- Left fine-focus knob of a microscope. One turn moves the head 0.2 mm, and the user must read 0.002 mm against a mark.
- Datum: the floor of a recess, 32 mm across and 2.5 mm deep, in the coarse knob behind it. The mark is on that knob's rim, 17 to 21 mm from the axis.
- Three screw heads, 4.5 mm across, stand 2.5 mm high in the recess, 13.6 mm from the axis.
- Shaft: 3 mm, ending at 16.5 mm, with a flat 1.1 mm from the axis over the last 8 mm.
- The knob must press on a spring washer, 7 mm across, held at 0.5 mm high with 7 N.
- Turning torque 8 N mm.
- Wiped with 70% ethanol; 2,000 a year.

Reading 0.002 mm from 0.2 mm a turn takes 100 divisions. On a skirt 31 mm across they lie about 0.97 mm apart, which the eye can separate. The skirt runs 0.3 mm above the level of the coarse knob's rim, close to the mark. Only a 7 mm hub dips into the recess; it presses the spring washer and passes well inside the screw heads.

I mould the knob in ABS with the divisions in the tool, as shallow vees on the skirt's cone. They open toward the front, so the mould draws off along the axis and no engraving is needed. If all 100 ticks were alike and had no figures, the user would have to count up to 50 lines to take a reading. So every tenth tick has a figure, 0 to 9, 1.5 mm high, on the 2.2 mm of cone left inside the ticks, and the fives between them have a tick 1 mm longer, all open toward the front like the rest. No tick is then more than two from a figure or a long tick. Each figure counts 0.02 mm, and the reading grows as the knob turns clockwise.

The body is cored out round the hub to keep the walls even. One rib, 5 mm wide, stays for an M2.5 set screw, 12.5 mm from the datum and so on the shaft's flat. The 3 mm bore is drilled after moulding. Fourteen flutes give grip.

CAD program (CadQuery, mm):

```python
"""Scale knob.

z = 0 is the hub's rear end, 0.5 mm outward of the brief's datum; z runs outward along the shaft.
KNOB_Z, FINE_Z and FINE_END count from the microscope's middle.
"""

import math
import cadquery as cq

DRAFT = 1
WAVE = 0.5

WALL = 2.5
KNOB_Z = 58.5
KNOB_FLOOR = 21
FINE_D = 3
FINE_Z = KNOB_Z + KNOB_FLOOR + WAVE
FINE_H = 19.5
FINE_END = 96
FINE_SET = 12
SKIRT_D = 31
DIVISIONS = 100
SKIRT_Z, SKIRT_SLOPE = 2.3, (25.5, 7.5)
SCALE_LINE = [(SKIRT_D / 2 + 0.3, SKIRT_Z + 0.6), (SKIRT_D / 2 - 1.5, SKIRT_Z + 3.2)]  # floor of a tick
FIVE = 1  # the tick halfway between two figures is so much longer
BARS = {  # strokes of the figures: x to the right of a tick, y toward the rim from its inner end
    "a": [(-0.4, -0.45), (0.4, -0.45)],
    "g": [(-0.4, -1.1), (0.4, -1.1)],
    "d": [(-0.4, -1.75), (0.4, -1.75)],
    "f": [(-0.35, -1.2), (-0.35, -0.35)],
    "b": [(0.35, -1.2), (0.35, -0.35)],
    "e": [(-0.35, -1.85), (-0.35, -1)],
    "c": [(0.35, -1.85), (0.35, -1)],
    "L": [(-0.35, -1.85), (-0.35, -0.35)],
    "R": [(0.35, -1.85), (0.35, -0.35)],
    "i": [(0, -0.8), (0.38, -0.42)],
}
FIGURES = ["adLR", "iR", "abged", "agdR", "fgR", "afgcd", "agcdL", "aR", "agdLR", "afgdR"]  # 0 to 9


def flutes(count, d, depth, r0, z0, r1, z1):
    """Finger grooves in a tapered knob, round at z0 and open past z1."""
    plane = cq.Plane(
        origin=(r0 + d / 2 - depth, 0, z0),
        xDir=(z1 - z0, 0, r0 - r1),
        normal=(r1 - r0, 0, z1 - z0),
    )
    flute = (
        cq.Workplane(plane)
        .circle(d / 2)
        .extrude(z1 - z0 + d)
        .union(cq.Workplane(plane).sphere(d / 2))
        .val()
    )
    return (
        cq.Workplane("XY")
        .polarArray(0, 180 / count, 360, count)
        .eachpoint(lambda loc: flute.moved(loc))
    )


def knob_room(d, hub_d, z, top):
    """Cores a knob out round its hub; a rib is left for the M2.5 set screw."""
    rib = 5 / 2
    x_hub = math.sqrt((hub_d / 2) ** 2 - rib**2)
    x_wall = math.sqrt((d / 2) ** 2 - rib**2)
    return (
        cq.Workplane("XY", origin=(0, 0, z))
        .moveTo(x_hub, -rib)
        .lineTo(x_wall, -rib)
        .threePointArc((-d / 2, 0), (x_wall, rib))
        .lineTo(x_hub, rib)
        .threePointArc((-hub_d / 2, 0), (x_hub, -rib))
        .close()
        .extrude(top - z, taper=DRAFT)
    )


def fine_knob_moulding():
    knob = (
        cq.Workplane("XZ")
        .polyline([
            (0, 0),
            (7 / 2, 0),
            (7 / 2, SKIRT_Z),
            (SKIRT_D / 2, SKIRT_Z),
            (SKIRT_D / 2, SKIRT_Z + 1.2),
            (SKIRT_SLOPE[0] / 2, SKIRT_SLOPE[1]),
            (23 / 2, FINE_H),
            (0, FINE_H),
        ])
        .close()
        .revolve(360, (0, 0, 0), (0, 1, 0))
        .faces(">Z")
        .edges()
        .fillet(1.2)
    )
    knob = knob.cut(flutes(14, 3, 0.6, 12.3, 12, 11.5, FINE_H))
    knob = knob.cut(knob_room(20, 7.2, SKIRT_Z, FINE_H - WALL))
    depth = FINE_H - WALL
    narrow = (FINE_D - 0.6) / 2
    wide = narrow + depth * math.tan(math.radians(0.6))
    return knob.cut(cq.Solid.makeCone(wide, narrow, depth))


def on_scale(x, y):
    """A point at the depth of a tick's floor, x to its right and y toward the rim from its inner end."""
    (r0, z0), (r1, z1) = SCALE_LINE
    part = y / math.hypot(r0 - r1, z0 - z1)
    return cq.Vector(r1 + part * (r0 - r1), -x, z1 + part * (z0 - z1))


def vee(start, end):
    """A tick, or a stroke of a figure, that opens toward the front."""
    (r0, z0), (r1, z1) = SCALE_LINE
    outward = cq.Vector(z1 - z0, 0, r0 - r1)  # square to the cone
    across = (end - start).cross(outward).normalized().multiply(0.2)
    top = start + cq.Vector(0, 0, 0.35)
    section = cq.Wire.makePolygon([start, top + across, top - across], close=True)
    return cq.Solid.extrudeLinear(section, [], end - start)


def scale_knob_moulding():
    r0, z0 = SCALE_LINE[0]
    scale = []
    for k in range(DIVISIONS):
        marks = [vee(cq.Vector(r0, 0, z0), on_scale(0, -FIVE if k % 10 == 5 else 0))]
        if k % 10 == 0:
            for bar in FIGURES[k // 10]:
                start, end = BARS[bar]
                marks.append(vee(on_scale(*start), on_scale(*end)))
        for mark in marks:
            scale.append(mark.rotate(cq.Vector(0, 0, 0), cq.Vector(0, 0, 1), 360 * k / DIVISIONS))
    return fine_knob_moulding().cut(cq.Workplane("XY").newObject(scale))


shaft_bore = (
    cq.Workplane("XY", origin=(0, 0, -1))
    .circle(FINE_D / 2)
    .extrude(FINE_END - FINE_Z + 0.4 + 1)
)
set_screw_bore = (
    cq.Workplane("YZ", origin=(12 + 1, 0, FINE_SET))
    .circle(2.5 / 2)
    .extrude(-(11.5 + 1))
)

result = scale_knob_moulding().cut(shaft_bore).cut(set_screw_bore)
```
